Two power plugs must be kept from swinging on their soldered leads when a drone's arms shake. One holder does this on each side of the power board.

- Each plug pair is 13 mm wide, 23 mm high and 42 mm long. The two lie side by side, 16 mm between centres, with their undersides 32 mm above an aluminium floor.
- They are pressed in from above by hand and lifted out for service, without tools. The deck over them, its underside 60 mm above the floor, is off by then.
- Up to three thin leads, the thickest 4 mm, cross underneath on their way forward.
- The floor has two 3.4 mm holes, 24 mm apart, for screws from below.
- The plugs carry up to 87 A, so the holder must insulate.

800 a year, in a damp space under a cover.

A snap fit in an insulating material points to acetal, which springs back and takes up little water. The outline does all the work, so the part is cut by laser from 8 mm sheet and needs no mould.

Two slots, 13.2 mm wide, open upward. At plug height, small lips narrow each mouth to 12 mm, with a flare above to guide the plug in. Each side wall must yield 0.5 mm. It is about 2.9 mm thick and 23 mm tall, so the strain is 1.5 x 2.9 x 0.5 / 23² = 0.4%, which acetal stands many times.

The lips' undersides slope at 45°, from the slot's wall at 55 mm above the floor to the lip's edge at 55.6 mm. Flat ones would overlap the plugs' square top edges by 0.5 mm a side, and a pull would not spread the walls. On the slope it does. To bend a wall by 0.5 mm takes 2800 x 8 x 2.9³ x 0.5 / (4 x 23³) = 5.6 N, so with a friction of 0.3 a plug lifts out at 2 x 5.6 x 1.3 / 0.7 = 21 N, an easy pull by hand.

Below the slots a window, 25 x 16 mm, lets the thin leads cross. The foot under it is 12 mm high and takes two pilot holes, 2.2 mm wide and 10 mm deep, for tapping screws.

The slots hold the plugs sideways and in height. Along their length there is only friction, so the leads still need slack.

The part in build123d (millimetres):

```python
"""Lead clamp, drawn lying down: y is the height above the floor, z runs along the plugs, and x counts from the drone's middle."""

from collections import namedtuple
from build123d import *

ARM_Z = 462
PITCH = {2.5: 0.45, 3: 0.5, 4: 0.7, 5: 0.8, 6: 1, 8: 1.25}
BOX_H = 60
FRAME_BOTTOM = ARM_Z - BOX_H / 2
BOARD_AT = (348, 0)
ARM_LEADS_X = (6, -10)
ARM_PLUG_W = 13
ARM_PLUG_Z = (464, 487)
CLAMP_X = (328.5, 363.5)
CLAMP_T = 8
CLAMP_SCREWS_X = (334, 358)
Y = Vector(0, 1, 0)
UP = (Align.CENTER, Align.CENTER, Align.MIN)
Bore = namedtuple("Bore", "at along d depth kind past", defaults=("plain", 0))


def facing(at, way):
    """A place whose z points along way."""
    return Plane(origin=at, z_dir=way).location


def outline(points, plane=Plane.XY, radius=0):
    turn = sum(a[0] * b[1] - b[0] * a[1] for a, b in zip(points, points[1:] + points[:1]))
    with BuildSketch(plane) as sketch:
        Polygon(*(points if turn > 0 else points[::-1]), align=None)
        if radius:
            fillet(sketch.vertices(), radius)
    return sketch.sketch


def rod(at, along, d, length, mode=Mode.ADD):
    with Locations(facing(at, along)):
        Cylinder(d / 2, length, align=UP, mode=mode)


def drill(bores):
    for b in bores:
        rod(b.at, b.along, b.d, b.depth, Mode.SUBTRACT)
        if b.past:
            rod(b.at, b.along, b.d - PITCH[b.d], b.depth + b.past, Mode.SUBTRACT)


def clamp_plan():
    """The lips slope underneath, so that a pull on a plug spreads the walls."""
    (x0, x1), (low, top), half = CLAMP_X, (z - FRAME_BOTTOM for z in ARM_PLUG_Z), ARM_PLUG_W / 2 + 0.1
    with BuildSketch() as plan:
        add(outline([(x0, 0), (x1, 0), (x1, top + 3), (x0, top + 3)]))
        for x in ARM_LEADS_X:
            side_of = [(half, low), (half, top), (half - 0.6, top + 0.6), (half - 0.6, top + 0.8), (half, top + 3)]
            add(outline([(BOARD_AT[0] + x + u, z) for u, z in side_of + [(-u, z) for u, z in side_of[::-1]]]), mode=Mode.SUBTRACT)
        with Locations(((x0 + x1) / 2, (low + 8) / 2)):
            RectangleRounded(x1 - x0 - 10, low - 16, 3, mode=Mode.SUBTRACT)
    return plan.sketch


def clamp_holes():
    return [Bore((x, 0, CLAMP_T / 2), Y, 2.2, 10) for x in CLAMP_SCREWS_X]


with BuildPart() as part:
    extrude(clamp_plan(), amount=CLAMP_T)
    drill(clamp_holes())

result = part.part
```
